The operator of a laboratory furnace sets and watches it through a window of 300 × 70 mm in the control base, and this part carries the three units seen there. They are a controller with a 96 × 48 mm bezel, a 92 × 45 mm cut-out and 80 mm of depth; a lamp with a 22 mm bezel on a 16 mm thread; and an upright rocker switch with a 25 × 31 mm bezel, a body of 21.7 × 28.2 mm and clips for 1.5 mm sheet. The part lies against a frame behind the window, with M3 threads at these places from the window's centre: 156 mm to each side and 25 mm up and down, and 39.5 mm straight up and down. There is room for 337 × 94 mm. On the floor behind, a heat sink stands from 20 mm left to 50 mm right of centre, in the way of any deep unit. Yearly need: 300.

Three bought units and a row of threads have to meet in one flat sheet. The rocker's clips set its thickness at 1.5 mm. DC01 is enough for about 0.2 kg of controls, and the laser cuts every opening in one setting, so they line up with each other.

The controller is the deep one, so its place comes first. Centred, its lower back edge would run into the heat sink. At 93 mm to the left its body passes the sink with 27 mm to spare, and its bezel still ends 9 mm inside the window. Lamp and switch are shallow and go to the right, at 78 and 118 mm, with 16.5 mm between their bezels for a finger.

The switch's opening is 22 × 28.5 mm, 0.15 mm clear of its body on every side. The lamp's is 16.3 mm. The outline of 324 × 88 mm reaches past the window all round, so no edge shows, and six 3.4 mm holes meet the threads.

The model, in CadQuery:

```python
"""Control panel."""

import cadquery as cq

SHEET = 1.5  # thickness of the panel
CLEAR = {3: 3.4, 4: 4.5, 5: 5.5, 6: 6.6}  # clearance holes
PANEL_W, PANEL_H = 324, 88
PANEL_SCREWS = [(x, y * s) for x, y in ((-156, 25), (0, 39.5), (156, 25)) for s in (-1, 1)]
CONTROLLER_AT, LAMP_AT, ROCKER_AT = (-93, 0), (78, 7), (118, 7)

panel = (
    cq.Workplane("XY")
    .rect(PANEL_W, PANEL_H)
    .extrude(-SHEET)
    .edges("|Z")
    .fillet(3)
)

cutouts = (
    cq.Workplane("XY")
    .pushPoints([CONTROLLER_AT])
    .rect(92, 45)  # 1/8 DIN
    .pushPoints([LAMP_AT])
    .circle(16.3 / 2)
    .pushPoints([ROCKER_AT])
    .rect(22, 28.5)
    .pushPoints(PANEL_SCREWS)
    .circle(CLEAR[3] / 2)
    .extrude(-SHEET)
)

result = panel.cut(cutouts)
```
